A small servo turns the spool of an oil valve, and needs a mount above it. The datum is the spool's axis. Two M3 screws with 15 mm spacers rise from the valve at (-10, -12.5) and (10, 12.5) mm, and the mount rests on the spacers.

The servo's output points down and must be on the datum axis. Its body fills x -16.9 to 5.9 and y ±6.1, and hangs 5 mm below its ears. The ears are 2.4 mm thick, reach from x -21.7 to 10.7, and have holes for M2 × 4 screws at x -19.4 and 8.4, y 0. Stall torque is 0.2 N m, in both directions. It works under a hood, with some oil mist. Quantity: 200 a year.

The torque is modest: 0.2 N m is 7 N at the servo's screws, 27.8 mm apart, and 6 N at the two posts, 32 mm apart. A flat steel plate of 1.52 mm holds that, laser-cut, tapped and painted.

It measures 38 × 32 mm, enough to run past both posts and both ears. The servo drops in from above through a 23.4 × 12.8 mm opening, with 0.3 mm to spare on each side. That play lets the output settle on the spool's axis before the screws are tightened.

The ear screws go straight into M2 threads in the plate, 3.8 turns deep, which saves nuts that would be hard to reach under the servo. Between each thread and the opening 1.2 mm of metal remains. The posts pass 3.4 mm holes.

The part in FreeCAD (millimetres):

```python
"""Servo plate."""

import FreeCAD as App
import Part
from FreeCAD import Vector

T15 = 1.52
CLEAR = {1.6: 1.9, 2: 2.3, 2.5: 2.9, 3: 3.4}
VALVE_SCREWS = [(-10, -12.5), (10, 12.5)]
SERVO_SCREWS = [(-19.4, 0), (8.4, 0)]


def block(x0, x1, y0, y1, z0, z1, radius):
    """A box with rounded upright edges."""
    box = Part.makeBox(x1 - x0, y1 - y0, z1 - z0, Vector(x0, y0, z0))
    upright = [e for e in box.Edges if abs(e.CenterOfMass.z - (z0 + z1) / 2) < 1e-6]
    return box.makeFillet(radius, upright)


def holes(points, d, reach=8):
    return [Part.makeCylinder(d / 2, 2 * reach, Vector(x, y, -reach)) for x, y in points]


plate = block(-24, 14, -16, 16, 0, T15, 3)
plate = plate.cut(block(-17.2, 6.2, -6.4, 6.4, -8, 8, 0.5))
for hole in holes(VALVE_SCREWS, CLEAR[3]) + holes(SERVO_SCREWS, 2):
    plate = plate.cut(hole)

result = plate
Part.show(result)
```
